- The child's pull strip: it spins up a toy gyroscope by driving a gear, then comes right out.
- Gear: 10 teeth, module 0.8, 20°, with its profile shifted out by 0.4 modules. Datum: the gear's axis.
- Channel: its back wall is 8.5 mm from the axis, its height 3.6 mm. It runs straight through a housing about 67 mm wide.
- The entry window is 3.7 mm high and about 5.9 mm wide.
- A leg beside the window reaches 46 mm from the housing's middle; the hand grip must stay outside it.
- 15 N in normal pulls, 30 N at worst, at about 0.5 m/s, five to ten times in a row.
- It has to find the gear's teeth blind, every time.
- Must fit a 240 mm carton.
- 50,000 a year.

A longer strip means fewer pulls, so I use most of the carton: 210 mm overall, with a finger ring of 30 mm at one end. It is moulded in acetal, which slides in a plastic channel and suits the gear.

The strip is 3.4 mm thick, with 3.1 mm of solid back under the teeth. At 30 N the tension is 30 / (3.1 × 3.4) = 3 MPa. The teeth pull off centre and add up to 14 MPa of bending, still low.

Blind entry shapes the far end. The last 6 mm narrows to 1.7 × 1.2 mm and rises off the back wall. The first three teeth stand only 0.55, 0.95 and 1.35 mm high, against 1.8 mm for the rest. Each is also set 0.3 mm further from the next, which then meets a gap and not a tooth tip.

Near the ring the strip deepens to a neck of 6.8 mm. That is more than the window takes, so the neck stops on the housing and keeps the ring outside the leg.

CAD program (build123d, mm):

```python
"""Rack."""

import functools
import math
from build123d import *

RIB = 1.2
DRAFT = 1
INSIDE_R = 0.6
PLAY = 0.1  # the unit of clearances
BAR_T = 4.8
LEG_X = 36.3
JOINT_Z = 6
CHEEK_ARC = ((33.2, 9.7), (34.8, JOINT_Z))
PRESSURE_ANGLE = 20
BACKLASH = 0.06  # off each tooth
PINION_TEETH = 10
PINION_SHIFT = 0.4
RACK_MODULE = 0.8
GEAR_AT = (1, -16)  # the gear's axis, from the housing's middle, as are the leg, the window and the strip's back
RACK_L = 210
RING_D = 30
RING_W = 2.5
RING_H = 4.5
RING_CLEAR = 0.5  # of the leg
RACK_NECK_H = 6.8  # more than the window's width, so that it stops on the housing
RACK_T = 3.4
RACK_BACK_Y = -7.6
RACK_TIP_L = 6
RACK_TIP_RISE = 0.7  # on its back
STARTER_TEETH = (0.55, 0.95, 1.35)  # the heights of the first teeth
STARTER_LEAD = 0.3  # each stands so much further from the next, which then meets a gap
WINDOW_Y = (-12.7, -7.4)
SILL_RAMP = (28.9, 30.6, 0.65)  # from, to and drop: the right window's lead-in
RACK_PITCH = math.pi * RACK_MODULE
RACK_RADIUS = RACK_MODULE * PINION_TEETH / 2
RACK_LINE_Y = GEAR_AT[1] + RACK_RADIUS + PINION_SHIFT * RACK_MODULE
RING_X = LEG_X + 2 * BAR_T + RING_CLEAR + RING_D / 2
GUIDE_Y = (WINDOW_Y[0] + PLAY, WINDOW_Y[1] - PLAY)
SILL_Y = GUIDE_Y[0] - SILL_RAMP[2]
RACK_STOP_X = math.sqrt(CHEEK_ARC[1][0] ** 2 - SILL_Y**2)
FAR = 45  # well past the strip, for cuts


def outline(*points, plane=Plane.XZ, rounded=(), radius=INSIDE_R):
    """A face through the points; a pair of points is an arc through the first to the second."""
    with BuildSketch(plane) as face:
        with BuildLine():
            here = points[0]
            for step in (*points[1:], points[0]):
                if isinstance(step[0], tuple):
                    ThreePointArc(here, *step)
                    here = step[1]
                elif step != here:
                    Line(here, step)
                    here = step
        make_face()
        for corner in rounded:
            fillet(face.vertices().sort_by_distance((*corner, 0))[0], radius)
    return face.sketch


@functools.cache
def make_rack():
    """The ring is at the origin, the strip runs along -x, and the teeth point up from its back, z = 0."""
    line = RACK_BACK_Y - RACK_LINE_Y
    root, tip = line - 1.25 * RACK_MODULE, line + RACK_MODULE
    slope = math.tan(math.radians(PRESSURE_ANGLE))
    end, shoulder, joint = RING_D / 2 - RACK_L, RACK_STOP_X - RING_X, RIB - RING_D / 2
    first = GEAR_AT[0] - RING_X + RACK_PITCH / 2
    centres = [x for k in range(-RACK_L, RACK_L) if end + RACK_TIP_L + RACK_PITCH < (x := first + k * RACK_PITCH) < shoulder - RACK_PITCH / 2]
    starters = [(x - (len(STARTER_TEETH) - k) * STARTER_LEAD, root + height) for k, (x, height) in enumerate(zip(centres, STARTER_TEETH))]
    teeth = starters + [(x, tip) for x in centres[len(starters):]]
    half = (RACK_PITCH / 2 - BACKLASH) / 2
    edge = [(x + side * (half + (line - z) * slope), z) for x, top in teeth for side, z in ((-1, root), (-1, top), (1, top), (1, root))]
    neck = ((shoulder - PLAY, root), (shoulder, RACK_NECK_H), (shoulder + RING_W, RACK_NECK_H), (joint - RING_W, RING_H), (joint, RING_H), (joint, 0))
    side_lean, ring_lean = (height * math.tan(math.radians(DRAFT)) for height in (RACK_NECK_H, RING_H))
    with BuildPart() as rack:
        extrude(outline((end + RACK_TIP_L, 0), (end, RACK_TIP_RISE), (end, root - RIB), (end + RACK_TIP_L, root), *edge, *neck), RACK_T, both=True)
        extrude(outline((-RACK_T / 2, 0), (RACK_T / 2, 0), (RACK_T / 2 - side_lean, RACK_NECK_H), (side_lean - RACK_T / 2, RACK_NECK_H), plane=Plane.YZ), RACK_L, both=True, mode=Mode.INTERSECT)
        for side in (1, -1):
            extrude(outline((end, side * RACK_T / 4), (end + RACK_TIP_L, side * (RACK_T / 2 + PLAY)), (end, side * RACK_T), plane=Plane.XY), FAR, both=True, mode=Mode.SUBTRACT)
        inner = RING_D / 2 - RING_W
        corners = [(RING_D / 2 - ring_lean, RING_H), (inner + ring_lean, RING_H)]
        revolve(outline((inner, 0), (RING_D / 2, 0), *corners, rounded=corners), Axis.Z)
    return rack.part


result = make_rack()
```
